A motor controller of about 0.4 kg rides in a cradle on top of a drone's 50 mm carbon arm tube, and this piece holds it there from below; with four on each drone, 8,000 are needed a year. Measured from the tube's axis, the cradle's two feet stop 0.6 mm above the middle and have pilot holes for 3.5 x 16 mm thread-forming screws, 63 mm apart across the tube, with 36 mm of cradle along it. Allow 40 N in any direction from vibration, don't crush or scratch the tube, and expect rain and fertiliser dust.

The load is light and the tube dislikes point pressure, so I use a moulded half saddle in glass-filled nylon. It needs no finish against fertiliser and doesn't scratch the carbon as a metal band could.

It is 36 mm long, like the cradle, which spreads the grip. The wall round the tube is 3 mm thick. The ears are 4 mm thick and have 4 mm clearance holes, 63 mm apart, so the screws cut their threads only in the cradle.

The ears start 0.6 mm short of the tube's middle. With the cradle's own 0.6 mm this leaves a gap of 1.2 mm, so the screws always pull on the tube before the two halves can meet. A straight upward pull of 40 N adds about 20 N to each screw.

The mould parts at the joint face and needs no slides: the saddle opens that way, and the outside has 1° of draft. Rounded inside corners keep the ears from cracking at their roots.

The model, in CadQuery:

```python
"""Controller strap, drawn upside down: x lies on the tube's axis, and z points down from it on the drone."""

import cadquery as cq

DRAFT = 1
EASE = 0.8
TUBE_D = 50
STRAP_W = 36
STRAP_PITCH = 63
STRAP_GAP = 0.6
SADDLE_EAR = 4

d = TUBE_D
width = STRAP_W
pitch = STRAP_PITCH
hole = 3.9
ear_top = STRAP_GAP + SADDLE_EAR

ears = cq.Workplane("XY").box(width + 2, pitch + 14, ear_top, centered=(True, True, False))

envelope = (
    cq.Workplane("XY", origin=(0, 0, STRAP_GAP))
    .placeSketch(cq.Sketch().rect(width, pitch + 10).vertices().fillet(4))
    .extrude(d / 2 + 4 - STRAP_GAP, taper=DRAFT)
)

tube = cq.Workplane("YZ").circle(d / 2).extrude(width, both=True)

screw_holes = (
    cq.Workplane("XY")
    .pushPoints([(0, -pitch / 2), (0, pitch / 2)])
    .circle((hole + 0.1) / 2)
    .extrude(ear_top + 1, taper=0.6)
)

# The sharp hollow edges, where the saddle meets its ears, are rounded.
result = (
    cq.Workplane("YZ")
    .circle(d / 2 + 3)
    .extrude(width, both=True)
    .union(ears)
    .intersect(envelope)
    .edges("|X")
    .edges(cq.selectors.BoxSelector((-width, -d / 2 - 5, ear_top - 0.1), (width, d / 2 + 5, ear_top + 0.1)))
    .fillet(EASE)
    .cut(tube)
    .cut(screw_holes)
)
```
